The upper deck closes a hexagonal robot body and takes the pull of a lifting line. Take the body's centre as datum, with x midway between two servos.

Six servos stand under it, axes 117 mm out at 30°, 90° and so on. Each has M2 threads 17 and 27.5 mm inboard of its axis, 8.5 mm to either side. Its 20 mm output disc rises 3.5 mm above the case and carries a hip arm that sweeps over the deck. With the disc off, a 5.9 mm spline remains, and the servo must then slide out past the corner.

M3 spacers stand 103 mm out on each side's midline, 21.5 mm to either side. Four rope thimbles with 6.08 mm spigots press in from below at (±64, 0), (10, −70) and (−10, 70). Together they lift 39 N. A hand must reach the plugs in the middle. We build five a year.

I cut the deck from 2 mm 5052 aluminium sheet by laser. The hip arm starts 3.5 mm above the servo's case, so this thickness leaves it 1.5 mm of clearance.

For the hand there is a hexagonal opening, 115 mm across flats and parallel to the 230 mm outline. That leaves a ring 57.5 mm wide. The tightest place round the opening is beside the thimbles at x = ±64, where 3.5 mm of metal remains. Each thimble lifts only about 10 N, and its flange pulls against the underside. The 6 mm seats are reamed, because a laser-cut edge is too rough for a press fit.

Each output disc passes through a 21 mm hole. From there a 6.9 mm slot runs to the corner, just wide enough for the bare spline. Two countersunk M2 screws hold each servo at its inner end. Four 2 mm holes lie along each side.

CAD program (build123d, mm):

```python
"""Top plate. Its underside is at z = 0, on the servos' cases, 15 mm above the body's centre."""

from build123d import *

SWING_R = 117  # body centre to swing axis
LEGS = [
    ("front", -90, -64, -103, -1),
    ("front right", -30, -18, -112, 0),
    ("rear right", 30, 2, -83, 1),
    ("rear", 90, 121, -101, 0),
    ("rear left", 150, 146, -86, 1),
    ("front left", 210, 184, -107, 0),
]
M2_CLEAR = 2.4
M2_SINK = 4.5
M3_CLEAR = 3.4
HORN_D = 20
SPLINE_D = 5.9
CASE_ROWS = (17, 27.5)
CASE_Y = 8.5
BODY_AF, OPENING_AF, PLATE_T, CORNER_R = 230, 115, 2, 5
SPACER_R = 103
SPACER_Y = 21.5
BRIDLE_HOLES = [(64, 0), (10, -70)]
THIMBLE_SEAT = 6
DECK_HOLES, DECK_HOLE_D = [(77, 0), (79, 22.5), (79, -22.5), (103, 0)], 2  # along each side
CASE_HOLES = [(x, y) for x in CASE_ROWS for y in (-CASE_Y, CASE_Y)]
TAIL_HOLES = CASE_HOLES[2:]
THIMBLES = [(s * x, s * y) for x, y in BRIDLE_HOLES for s in (1, -1)]
SIDES = range(0, 360, 60)
CORNERS = [Rot(0, 0, leg[1]) * Pos(SWING_R, 0, 0) * Rot(0, 0, 180) for leg in LEGS]
BOTTOM_SCREWS, TOP_SCREWS = ([tuple((c * Pos(x, y)).position)[:2] for c in CORNERS for x, y in holes] for holes in (CASE_HOLES, TAIL_HOLES))
SPACERS = [Rot(0, 0, a) * Pos(SPACER_R, y, 0) for a in SIDES for y in (-SPACER_Y, SPACER_Y)]


def deck_outline(axis_hole, way_out):
    """The hexagon, with the swing axes' holes, their slots to the corners and the spacers' holes."""
    with BuildSketch() as deck:
        RegularPolygon(BODY_AF / 2, 6, major_radius=False, rotation=30)
        fillet(deck.vertices(), CORNER_R)
        with Locations(*CORNERS):
            Circle(axis_hole / 2, mode=Mode.SUBTRACT)
            Rectangle(HORN_D, way_out, align=(Align.MAX, Align.CENTER), mode=Mode.SUBTRACT)  # a servo slides out here with its disc off
        with Locations(*SPACERS):
            Circle(M3_CLEAR / 2, mode=Mode.SUBTRACT)
    return deck.sketch


with BuildPart() as plate:
    with BuildSketch():
        add(deck_outline(HORN_D + 1, SPLINE_D + 1))
        with BuildSketch(mode=Mode.SUBTRACT) as opening:
            RegularPolygon(OPENING_AF / 2, 6, major_radius=False, rotation=30)
            fillet(opening.vertices(), 2)
        with PolarLocations(0, 6), Locations(*DECK_HOLES):
            Circle(DECK_HOLE_D / 2, mode=Mode.SUBTRACT)
        with Locations(*THIMBLES):
            Circle(THIMBLE_SEAT / 2, mode=Mode.SUBTRACT)
    extrude(amount=PLATE_T)
    with Locations(*[(x, y, PLATE_T) for x, y in TOP_SCREWS]):
        CounterSinkHole(M2_CLEAR / 2, M2_SINK / 2, counter_sink_angle=90)

result = plate.part
```
